- Twenty-four fins stand radially round a drone's thermal cameras as an open cage. They take the knocks and let cooling air through. Three of them are cut short beside a motor; this is the whole one.
- Datum: the pod's centre; x aft along its axis, r outward from it.
- Front ring: x = -65 to -57, 48 across, with slots 1.3 wide down to r = 20.5. Rear ring: x = 72 to 79, 30 across, with the same slots down to r = 11.
- The cameras and their frame reach r = 33 between x = -30 and 0, and r = 31 from there to x = 42.
- The pod tilts about its centre: stay within 84 of it, and within r = 58 beside the gimbal's arm.
- Light, without moulds; the workshop can't cut carbon fibre.
- 630 a year.

Flat strips on edge make a round cage without a mould, and one router program makes all the whole ones. The fin is phenolic laminate, 1 mm thick, which leaves 0.3 in the slots for glue. Standing radially, it meets a knock from outside along its stiff direction.

The inner edge clears the cameras: r = 35 at x = -30 and 39 at x = 8. The outer edge swells to r = 53 at x = 14, so the fin is about 14 deep there, and stays 5 inside the limit beside the gimbal's arm. Both edges are made of arcs.

Straight steps at the ends sit on the slot floors, at r = 20.5 in front and 11 behind. The glue has 8 mm of slot in front and 7 behind. The rear corner, at x = 80 and r = 15, is 81.4 from the centre and so passes within the 84 allowed when the pod tilts.

The part in build123d (millimetres):

```python
"""Fin."""

from build123d import *

FIN_T = 1
FIN_OUTSIDE = [(-65, 25.5), (-28, 45.5), (14, 53), (42, 48), (66, 35), (74.5, 26), (80, 15)]
FIN_INSIDE = [(72, 11), (45, 30.5), (8, 39), (-30, 35), (-57, 20.5)]
NOSE_RING = (-65, -57, 48)


def fin_plan():
    nose, tail = (NOSE_RING[0], FIN_INSIDE[-1][1]), (FIN_OUTSIDE[-1][0], FIN_INSIDE[0][1])
    with BuildSketch() as plan:
        with BuildLine():
            for edge in (FIN_OUTSIDE, FIN_INSIDE):
                for k in range(0, len(edge) - 1, 2):
                    ThreePointArc(*edge[k:k + 3])
            Polyline(FIN_INSIDE[-1], nose, FIN_OUTSIDE[0])
            Polyline(FIN_OUTSIDE[-1], tail, FIN_INSIDE[0])
        make_face()
    return plan.sketch


with BuildPart() as fin:
    extrude(fin_plan(), FIN_T, dir=(0, 0, 1))

result = fin.part
```
